- Holds the thigh of an above-knee prosthesis wearer and passes up to 1,230 N to the leg below. 150 a year, each for a different scanned limb.
- Datum: centre of the flat base, heights upward.
- Limb in its liner: rounded end from 15 mm up, radius 62 mm at 45 and 80.5 mm at 140, then an oval of 167 x 183 mm. The top edge lies at 244 mm on the inner side and 290 mm on the outer side. The wearer partly sits on the rear inner edge.
- Below: a lock with four M6 screws on a 36 mm square. A 7.5 mm liner pin passes the centre.
- Inside: a clamping plate, 64 mm across and 8 mm thick, under the liner.
- Three 25 mm straps, lower edges at 36, 63 and 103 mm (the last at mid-back, as the upper strap rises 7 degrees toward the sound leg), must tighten the fit at the back. Their 4 mm rivets sit at 48 and 122 mm (135 degrees from the front toward the sound leg) and at 80 mm (80 and -62 degrees).
- Worn against the body, outdoors.

No two limbs match, so a mould would serve once. I print the socket in PA12 powder straight from the scan. Below 45 mm the outside runs on down to the flat base, so the plastic round the limb's end thickens to about 27 mm. Above that the wall is 4 mm and follows the liner. It runs from a round cone into the oval and ends in a rolled brim, which flares 24 mm at the rear inner side where the wearer sits.

The straps can't squeeze a closed ring. A 3 mm slit therefore frees a tongue in the back wall, about 61 mm wide and 90 mm high, which hangs from a neck at its top. The wall stays a full ring above and below it.

The floor under the clamping plate is 6 mm thick, with a 64.6 mm recess for the plate, four 6.6 mm screw holes and an 11 mm hole for the pin. The rivets' inner heads sink 2 mm into the wall, so only their tips touch the soft liner, and leave 2 mm to grip.

The part in CadQuery (millimetres):

```python
"""Socket. Its wall is a closed ring above and below the tongue."""

import math
import cadquery as cq

FOUR_HOLE = 36  # prosthetic four-hole face, M6 on a 36 mm square
FOUR_HOLES = [(i * FOUR_HOLE / 2, j * FOUR_HOLE / 2) for i in (1, -1) for j in (1, -1)]
CLEAR = {2: 2.4, 3: 3.4, 4: 4.5, 5: 5.5, 6: 6.6, 8: 9.0, 10: 11.0}
SOCKET_WALL = 4
SOCKET_FLOOR = 6
SOCKET_CONE = [(63, 27), (85.5, 145)]
SOCKET_BASE, SOCKET_ROUND = [(60.5, 0), (63.2, 27)], 140  # it is round up to this height
SOCKET_BRIM = [(90, 268, 7), (88.5, 256, 8), (85, 247, 8), (83.5, 244, 8), (85.5, 246, 16), (90.5, 250, 24), (93, 256, 18), (91, 272, 9), (86, 286, 6), (83.5, 290, 5), (85.5, 287, 5), (89, 278, 6)]
BRIM_ROLL = [(0, 0, 34), (0.08, 0, 20), (0.3, 0, 9), (0.6, 0.5, 2.8), (1, 2.5, 0), (1, 6, 1.8), (1, 6.5, 6), (0.65, 5.5, 11), (0.25, 4.5, 21), (0, SOCKET_WALL, 34)]
SOCKET_BOWL = [(35, 15), (43, 19.5), (51, 25.5), (57.5, 34), (62.2, 45)]
TONGUE_W, TONGUE_ENDS, TONGUE_CORNER, TONGUE_NECK, TONGUE_SLIT = 64, (42, 135), 15, 22, 3
BOWL_Z = SOCKET_BOWL[0][1]
PLATE_D = 64
PLATE_BORE = 13
RIVET_D, RIVET_SUNK = 4, 2
RIVETS = {"lower": [(135, 48)], "middle": [(80, 80), (-62, 80)], "upper": [(135, 122)]}  # angle from the front, z
Z = cq.Vector(0, 0, 1)


def socket_r(z):
    (r0, z0), (r1, z1) = SOCKET_CONE
    return r0 + (r1 - r0) * (z - z0) / (z1 - z0)


def on_socket(angle, z, lift=0):
    """A plane on the socket's cone, z outward, angle from the front toward the sound leg."""
    out = cq.Vector(math.sin(math.radians(angle)), -math.cos(math.radians(angle)), 0)
    normal = (out - Z * (socket_r(1) - socket_r(0))).normalized()
    return cq.Plane(out * socket_r(z) + Z * z + normal * lift, Z.cross(out), normal)


def girth(points):
    """A closed curve round the limb, through one (radius, z) for each station of the brim."""
    spots = []
    for k, p in enumerate(points):
        a = 2 * math.pi * k / len(points)
        spots.append(cq.Vector(p.x * math.sin(a), -p.x * math.cos(a), p.y))
    return cq.Wire.assembleEdges([cq.Edge.makeSpline(spots, periodic=True, parameters=list(range(len(spots) + 1)))])


def cone_profiles(foot, out):
    """The round part, from its foot up the cone; out: how far it lies outside the socket's inner face."""
    cone = [(socket_r(z) - SOCKET_WALL + out, z) for z in range(SOCKET_ROUND, 55, -20)][::-1]
    return [cq.Edge.makeSpline([cq.Vector(*p) for p in (*foot, *cone)])] * len(SOCKET_BRIM)


def thigh_profiles(out):
    """The cone runs out into the oval of the thigh."""
    start, slope = socket_r(SOCKET_ROUND) - SOCKET_WALL, socket_r(1) - socket_r(0)
    return [
        cq.Edge.makeBezier([
            cq.Vector(start + out, SOCKET_ROUND),
            cq.Vector(r + out, SOCKET_ROUND + (r - start) / slope),
            cq.Vector(r + out, z - BRIM_ROLL[0][2]),
        ])
        for r, z, _ in SOCKET_BRIM
    ]


def brim_profiles(roll):
    return [cq.Edge.makeSpline([cq.Vector(r + share * flare + out, z - under) for share, out, under in roll]) for r, z, flare in SOCKET_BRIM]


def girths(profiles, count):
    """Girths at even steps along the profiles, both ends included."""
    steps = [k / count for k in range(1, count)]
    lines = [[p.startPoint(), *p.positions(steps), p.endPoint()] for p in profiles]
    return [girth(points) for points in zip(*lines)]


def cup(outside, edge, inside):
    """A solid whose skin is lofted through girths at even steps along runs of profiles: up the outside and the inside, and across the edge."""
    runs = [girths(profiles, count) for profiles, count in (*outside, edge, *inside)]
    faces = [cq.Face.makeFromWires(runs[k][0], []) for k in (0, len(outside) + 1)]
    for run in runs:
        # only the skin of each loft, not its flat ends
        faces += [f for f in cq.Solid.makeLoft(run).Faces() if f.geomType() != "PLANE"]
    return cq.Solid.makeSolid(cq.Shell.makeShell(faces)).fix()


socket = cq.Workplane(
    obj=cup(
        [(cone_profiles(SOCKET_BASE, SOCKET_WALL), 16), (thigh_profiles(SOCKET_WALL), 12)],
        (brim_profiles(BRIM_ROLL), 40),
        [(cone_profiles(SOCKET_BOWL, 0), 24), (thigh_profiles(0), 12)],
    )
)
socket = socket.cut(cq.Workplane("XY", origin=(0, 0, SOCKET_FLOOR)).circle((PLATE_D + 0.6) / 2).extrude(BOWL_Z))

# The straps press this tongue of the back wall onto the limb
(low, high), half = TONGUE_ENDS, TONGUE_W / 2
neck, s = TONGUE_NECK / 2, TONGUE_SLIT / 2
flat = half - TONGUE_CORNER  # where the corners begin
bottom, top = low + TONGUE_CORNER, high - TONGUE_CORNER
slit = (
    cq.Workplane("XZ")
    .moveTo(neck, high + s)
    .lineTo(flat, high + s)
    .tangentArcPoint((half + s, top), relative=False)
    .lineTo(half + s, bottom)
    .tangentArcPoint((flat, low - s), relative=False)
    .lineTo(-flat, low - s)
    .tangentArcPoint((-half - s, bottom), relative=False)
    .lineTo(-half - s, top)
    .tangentArcPoint((-flat, high + s), relative=False)
    .lineTo(-neck, high + s)
    .tangentArcPoint((-neck, high - s), relative=False)
    .lineTo(-flat, high - s)
    .tangentArcPoint((-half + s, top), relative=False)
    .lineTo(-half + s, bottom)
    .tangentArcPoint((-flat, low + s), relative=False)
    .lineTo(flat, low + s)
    .tangentArcPoint((half - s, bottom), relative=False)
    .lineTo(half - s, top)
    .tangentArcPoint((flat, high - s), relative=False)
    .lineTo(neck, high - s)
    .tangentArcPoint((neck, high + s), relative=False)
    .close()
    .extrude(-100)
)
socket = socket.cut(slit)

socket = socket.cut(cq.Workplane("XY").circle((PLATE_BORE - 2) / 2).extrude(SOCKET_FLOOR))
socket = socket.cut(cq.Workplane("XY").pushPoints(FOUR_HOLES).circle(CLEAR[6] / 2).extrude(SOCKET_FLOOR))
for angle, z in (spot for spots in RIVETS.values() for spot in spots):
    shank = cq.Workplane(on_socket(angle, z, 1)).circle((RIVET_D + 0.1) / 2).extrude(-(SOCKET_WALL + 3))
    head = cq.Workplane(on_socket(angle, z, RIVET_SUNK - SOCKET_WALL)).circle(RIVET_D).extrude(-(RIVET_SUNK + 1))
    socket = socket.cut(shank).cut(head)

result = socket
```
